The tower of a hotel robot needs a rear cover with an opening through which staff fill its water tank. Heights are from the floor, depths from the tower's middle plane, where the front cover meets it.
- Below, a band ends at 311.5 mm. Its outside there is 215 mm to each side and 218 deep, and its walls lean in by 1.5 degrees. Run on from it.
- Above, a cap laps over it. The cap's edge is at 1,251 mm at the sides and 1,265 at the back.
- A flat, hinged hatch needs an opening of 306 x 307 mm, from 778 to 1,085 high. Its grip, 132 x 38 mm with round ends, is centred on the lower edge.
- A filling basin inside reaches 152 mm back.
- Glued lugs join it to the frame at 770 and 1,222 mm, 45 mm behind the middle plane.
- 200 a year; no tool above 8,000 euros.

A cover almost a metre high rules out injection moulding at this tool price, so I form it from 6 mm ABS sheet, rout the opening and paint it. Its side walls draw in by 3 degrees toward the back, which lets it leave the tool.

The tower's back is curved, but the hatch must be flat. So I scoop the back out to a flat floor, 160 mm behind the middle plane. Its inside then clears the basin by 5 mm. At mid-height the scoop is about 42 mm deep. It slopes out above and below, and these folds stiffen a large wall with a large hole in it. Over the tool and its ends the sheet stretches to about twice its area, so its 6 mm come down to the 3 mm wall that is drawn, on average. Generous radii, 30 mm at the floor and 10 at the rim, keep it from thinning much further at the folds.

The opening leaves 1 mm round the grip. The shell starts 1 mm above the band and ends at 1,268 mm, under the cap all round.

CAD program (CadQuery, mm):

```python
"""Back shell."""

import math
import cadquery as cq

WALL = 3
GAP = 1
TOWER = dict(side=217, front=220, back=220, r_front=85, r_back=125, bow_front=2500, bow_back=1500, draft=3)
TOWER_Z0 = 250
BAND_Z1 = 312
BACK_Z1 = 1268
LEAN, TUCK_H, TUCK = 1.5, 10, 4
SCOOP_Y, SCOOP_Z = -160, (630, 722, 1138, 1230)
SCOOP_R, SCOOP_EDGE_R = 30, 10
HATCH_W, HATCH_Z0, HATCH_Z1, HATCH_R = 306, 778, 1085, 8
GRIP_W = 132
GRIP_H = 38


def sin(angle):
    return math.sin(math.radians(angle))


def cos(angle):
    return math.cos(math.radians(angle))


def tan(angle):
    return math.tan(math.radians(angle))


def shifted(points, by):
    """The parallel to a chain of points, on its right."""
    ways = [(cq.Vector(b) - cq.Vector(a)).normalized() for a, b in zip(points, points[1:])]
    normals = [cq.Vector(w.y, -w.x) for w in (ways[0], *ways, ways[-1])]
    moved = [cq.Vector(p) + (a + b) * (by / (1 + a.dot(b))) for p, a, b in zip(points, normals, normals[1:])]
    return [(p.x, p.y) for p in moved]


def plan(outline, z, inset):
    """A rounded square with bowed ends at height z, set in by inset all round."""
    flank = cq.Vector(cos(outline["draft"]), sin(outline["draft"]))
    reach = outline["side"] * flank.x - inset
    side = reach / flank.x
    wire = cq.Workplane("XY", origin=(0, 0, z)).moveTo(side, 0)
    for way, end in ((1, "front"), (-1, "back")):
        r, bow = outline["r_" + end] - inset, outline["bow_" + end] - inset
        crown = cq.Vector(0, outline[end] - inset)
        hub = crown - cq.Vector(0, bow)
        across = reach - r - hub.dot(flank)
        centre = hub + flank * across + cq.Vector(-flank.y, flank.x) * math.sqrt((bow - r) ** 2 - across**2)
        out = (centre - hub).normalized()
        corner = [centre + flank * r, centre + (flank + out).normalized() * r, centre + out * r]
        a, b, c = [(way * p.x, way * p.y) for p in corner]
        wire = (
            wire.lineTo(*a)
            .threePointArc(b, c)
            .threePointArc((0, way * crown.y), (-c[0], c[1]))
            .threePointArc((-b[0], b[1]), (-a[0], a[1]))
            .lineTo(-way * side, 0)
        )
    return wire.close().val()


def lean(z):
    """How far the tower's wall has come in at this height."""
    return (z - TOWER_Z0) * tan(LEAN)


def tower_body(wall):
    edge = shifted(
        [
            (3 * TUCK, TOWER_Z0 - 2 * TUCK_H),
            (lean(TOWER_Z0 + TUCK_H), TOWER_Z0 + TUCK_H),
            (lean(BACK_Z1 + 15), BACK_Z1 + 15),
        ],
        wall,
    )
    return cq.Workplane(obj=cq.Solid.makeLoft([plan(TOWER, z, inset) for inset, z in edge], True))


def back_body(wall):
    low, high = [cq.Vector(lean(z) - TOWER["back"], z) for z in (SCOOP_Z[0], SCOOP_Z[3])]
    sill, brow = cq.Vector(SCOOP_Y, SCOOP_Z[1]), cq.Vector(SCOOP_Y, SCOOP_Z[2])
    section = shifted([(p.x, p.y) for p in (low * 2 - sill, sill, brow, high * 2 - brow)], wall)
    reach = TOWER["side"] + 10
    scoop = (
        cq.Workplane("YZ", origin=(-reach, 0, 0))
        .polyline(section)
        .close()
        .extrude(2 * reach)
        .edges("|X and >Y")
        .fillet(SCOOP_R + wall)
    )
    # the rim of the scoop, without the lines along its bends
    around = cq.selectors.BoxSelector(
        (-300, -300, SCOOP_Z[0] - 20), (300, 0, SCOOP_Z[3] + 20), boundingbox=True
    )
    return tower_body(wall).cut(scoop).edges(around).edges("not |X").fillet(SCOOP_EDGE_R - wall)


room = cq.Workplane("XY", origin=(0, -GAP / 2 - 300, BAND_Z1 + GAP / 2)).box(
    600, 300, BACK_Z1 - BAND_Z1 - GAP / 2, centered=(True, False, False)
)

hatch = (
    cq.Workplane("XZ")
    .center(0, (HATCH_Z0 + HATCH_Z1) / 2)
    .rect(HATCH_W, HATCH_Z1 - HATCH_Z0)
    .extrude(300)
    .edges("|Y")
    .fillet(HATCH_R)
)

grip = (
    cq.Workplane("XZ")
    .center(0, HATCH_Z0)
    .slot2D(GRIP_W + 2 * GAP, GRIP_H + 2 * GAP)
    .extrude(300)
)

back = back_body(0).intersect(room).cut(back_body(WALL)).cut(hatch).cut(grip)

result = back
```
